- Houses a two-stage spur gearbox and carries its motor, in a small delivery robot.
- Datum: output shaft axis at the motor-side face; x across, z up, y into the case.
- Layshaft axis at x = -31.6, motor axis at x = -63.2, all at z = 0.
- Two gear wheels, 51.2 mm over the tips, on the output shaft and layshaft; the motor's pinion is 15.2 mm.
- Flanged bearings 8 x 16 x 5, flange 18 x 1.1, with 22 mm between their inner faces. The second pair sits in a cover.
- Motor: 16 mm pilot, two M3 at z = ±12.5.
- Stands on a floor at z = -34.5, held by M4 screws from below; a shelf rests on it at z = 30.5, with M4 screws from above.
- Tooth force up to 172 N, reversing.
- Must hold grease.
- 150 needed yearly.

The shaft centres must hold under a reversing load, so I mill the case from 6061 plate and bore both bearing seats and the dowel holes in one set-up. A casting would need the same machining and a tool as well.

The block is 116 x 65 x 30.2 mm and fills the height between floor and shelf, so it also props the shelf. A 6 mm wall takes bearings and motor. The room behind it is 24.2 mm deep: 22 mm between the bearings and two flanges of 1.1.

The room follows the gears with about 1.4 mm to spare, then narrows to 34 mm high round the motor pinion. That leaves metal where the threads go: M4 holes 10 mm deep for feet and shelf, and M3 holes 8 mm deep in the corners for the cover. None breaks into the grease.

Two 3 mm dowel holes, 73 mm apart, line the cover up.

The model, in FreeCAD:

```python
"""Gear case."""

import math
import FreeCAD as App
import Part
from FreeCAD import Vector

TYRE_D = 160
AXLE_Z = TYRE_D / 2
BEARING_FLANGE = 1.1
LEAD_IN = 0.3
SHEET = 2.5
TUB_Z = 43
TUB_FLOOR = TUB_Z + SHEET
MODULE = 0.8
PINION_TEETH = 17
WHEEL_TEETH = 62
GEAR_CENTRES = MODULE * (PINION_TEETH + WHEEL_TEETH) / 2
GEAR_HUB = 11
CASE_Y, CASE_WALL, CASE_ROOM, SHELF_Z = 54, 6, 2 * (GEAR_HUB + BEARING_FLANGE), 110.5
CASE_DEPTH = CASE_WALL + CASE_ROOM
CASE_SCREWS, CASE_DOWELS = [(25, -27), (25, 24), (-79, -27), (-79, 24)], [(-16, -29.5), (-79, 8)]
CASE_FEET, MOTOR_HOLES = [(x, CASE_Y + 15) for x in (-62, 17)], (-12.5, 12.5)  # 540 motor face, two M3 at 25
CASE_TOPS = [(x, CASE_Y + 15) for x in (-70, -56)]
GEAR_ROOM = [(27, -27, 26.9), (27, 27, 26.9), (-43, 27, 20), (-54, 17, 6), (-73, 17, 6), (-73, -17, 6), (-54, -17, 6), (-43, -27, 20)]
Y, Z = Vector(0, 1, 0), Vector(0, 0, 1)


def outline(points, y):
    """A face at y through rounded corners (x, z, radius)."""
    corners = [Vector(a, y, b) for a, b, radius in points]
    arcs = []
    for i, corner in enumerate(corners):
        radius = points[i][2]
        back = (corners[i - 1] - corner).normalize()
        ahead = (corners[(i + 1) % len(corners)] - corner).normalize()
        half = back.getAngle(ahead) / 2
        length = radius / math.tan(half)
        inward = (back + ahead).normalize()
        middle = corner + inward * (radius / math.sin(half) - radius)
        arcs.append((corner + back * length, middle, corner + ahead * length))
    edges = []
    for arc, following in zip(arcs, arcs[1:] + arcs[:1]):
        edges.append(Part.Arc(*arc).toShape())
        edges.append(Part.LineSegment(arc[2], following[0]).toShape())
    return Part.Face(Part.Wire(edges))


def rounded(a0, a1, b0, b1, radius):
    return [(a0, b0, radius), (a1, b0, radius), (a1, b1, radius), (a0, b1, radius)]


def prism(points, start, end):
    """Extrudes an outline along y."""
    return outline(points, start).extrude(Y * (end - start))


def holes(points, way, d, depth):
    return [Part.makeCylinder(d / 2, depth, Vector(*p), way) for p in points]


def seat(point, way, d, depth):
    """An H7 bore for bearings or bushes, with a lead-in at each end."""
    r = d / 2
    base = Vector(*point)
    entry = Part.makeCone(r + LEAD_IN, r, LEAD_IN, base, way)
    bore = Part.makeCylinder(r, depth - 2 * LEAD_IN, base + way * LEAD_IN, way)
    leaving = Part.makeCone(r, r + LEAD_IN, LEAD_IN, base + way * (depth - LEAD_IN), way)
    return entry.fuse([bore, leaving]).removeSplitter()


def case_plate(depth):
    """Outline and bearing seats of the gear case and its cover, about the output shaft."""
    plate = prism(rounded(-85, 31, TUB_FLOOR - AXLE_Z, SHELF_Z - AXLE_Z, 5), 0, depth)
    for x in (0, -GEAR_CENTRES):
        plate = plate.cut(seat((x, 0, 0), Y, 16, CASE_WALL))
    return plate


motor = -2 * GEAR_CENTRES
case = case_plate(CASE_DEPTH)
case = case.cut(prism(GEAR_ROOM, CASE_WALL, CASE_DEPTH))

cuts = holes([(motor, 0, 0)], Y, 16, CASE_WALL)
cuts += holes([(motor, 0, z) for z in MOTOR_HOLES], Y, 3.4, CASE_WALL)
cuts += holes([(x, CASE_DEPTH, z) for x, z in CASE_SCREWS], -Y, 3, 8)  # M3
cuts += holes([(x, CASE_DEPTH, z) for x, z in CASE_DOWELS], -Y, 3, 6)
cuts += holes([(x, y - CASE_Y, TUB_FLOOR - AXLE_Z) for x, y in CASE_FEET], Z, 4, 10)  # M4
cuts += holes([(x, y - CASE_Y, SHELF_Z - AXLE_Z) for x, y in CASE_TOPS], -Z, 4, 10)  # M4

result = case.cut(cuts).removeSplitter()
Part.show(result)
```
